Inside the pusher of a syringe pump, a sprung half nut presses sideways on the lead screw with 15 N. The screw has a 4.6 mm core and 148 mm between its bearings, so it would bow away from the nut; a guide in each face of the pusher has to back it. The stainless screw measures 6.3 mm over narrow flat crests, turns at 10 rpm and is oiled. The pusher is 19.05 mm thick. Along the screw it has an 8.5 mm H7 bore that opens at each face into a recess 10 mm wide and 0.8 mm deep, and the half nut's 11 mm bore crosses midway. With friction the two guides share up to 37 N, and nothing may stand out of the pusher's faces. That makes 2,400 guides a year.

Narrow steel crests sliding slowly under load call for a bearing metal, so this is a phosphor bronze ring, bored and turned in one chucking so that bore and outside run true.

Between the pusher's face and the cross bore there are 4.0 mm. The ring is 3.8 mm long and uses nearly all of it without reaching the half nut. After 0.2 mm chamfers, 3.4 mm of land is left, more than two pitches of a 1.27 mm thread.

The bore is 6.5 mm. The screw turns freely in it and can move only 0.1 mm off centre before it is backed.

Outside, 8.53 mm gives a light press in the 8.5 mm bore, with a chamfer to start it. A rim of 9.4 × 0.8 mm stops the ring at the right depth and lies flush in the recess.

The model, in FreeCAD:

```python
"""Screw guide. Its rim stands on z = 0."""

import FreeCAD as App
import Part
from FreeCAD import Vector

LEAD_IN = 0.3  # chamfer outside, at the end that enters the pusher first
GUIDE_BORE, GUIDE_SEAT_D, GUIDE_L, GUIDE_PRESS, GUIDE_CHAMFER = 6.5, 8.5, 3.8, 0.03, 0.2  # a bronze ring on each side of the half nut backs the screw; both sit in one bore
GUIDE_RIM_D = 9.4
GUIDE_RIM_T = 0.8

guide = Part.makeCylinder((GUIDE_SEAT_D + GUIDE_PRESS) / 2, GUIDE_L)
top = [e for e in guide.Edges if abs(e.CenterOfMass.z - GUIDE_L) < 1e-6]
guide = guide.makeChamfer(LEAD_IN, top)
guide = guide.fuse(Part.makeCylinder(GUIDE_RIM_D / 2, GUIDE_RIM_T)).removeSplitter()
guide = guide.cut(Part.makeCylinder(GUIDE_BORE / 2, GUIDE_L + 2, Vector(0, 0, -1)))
bore = [e for e in guide.Edges
        if isinstance(e.Curve, Part.Circle) and abs(e.Curve.Radius - GUIDE_BORE / 2) < 1e-6]
guide = guide.makeChamfer(GUIDE_CHAMFER, bore)

result = guide
Part.show(result)
```
